This pipe leads waste paint from a port under a sprayer's manifold to a soft hose.

- Start: a fitting that points straight down, with a socket 10.1 mm wide and 8 mm deep. The joint is soldered. Datum: the socket's floor.
- End: a PVC hose of 10 mm bore, pushed on 18 mm and crimped with an 18 mm long ferrule. The hose has to leave rising 20° above the horizontal, to loop up beside the machine.
- Below and to one side: a drip cup, its rim 95 mm under the datum.
- Flow: paint with air, then water or solvent, at about 2 bar.
- The hose tugs at it when the painter moves the drain line.
- 8,000 a year.

From straight down to 20° above the horizontal is a turn of 110°. A bent tube does that in one piece, without the joints or dead corners of a built-up elbow, and flushes clean.

The tube is 304 stainless, 10 × 1 mm. It fits the solder socket and the hose directly, and its wall stands up to the crimp. The bend radius is 25 mm, two and a half diameters, so the tube keeps its round section without special tooling.

Both ends stay straight. The first has 21 mm before the bend: 8 in the socket, and 13 to keep the bend away from it. The second has 24 mm: 18 under the hose and ferrule, and 6 to spare, so the ferrule never sits on the curve.

The lowest point of the bend is 51 mm under the socket's floor, well above the drip cup.

The part in CadQuery (millimetres):

```python
"""Drain elbow. The origin is on the socket's floor, and +Z points down."""

from math import cos, radians, sin
import cadquery as cq

DRAIN_D = 10
DRAIN_WALL = 1
DRAIN_BEND = 25
DRAIN_TURN = 110


def bend_point(angle):
    a = radians(angle)
    return (DRAIN_BEND * (1 - cos(a)), 21 + DRAIN_BEND * sin(a))


path = (
    cq.Workplane("XZ")
    .moveTo(0, 0)
    .lineTo(0, 21)
    .threePointArc(bend_point(DRAIN_TURN / 2), bend_point(DRAIN_TURN))
    .polarLine(24, 90 - DRAIN_TURN)
)

result = (
    cq.Workplane("XY")
    .circle(DRAIN_D / 2)
    .circle(DRAIN_D / 2 - DRAIN_WALL)
    .sweep(path)
)
```
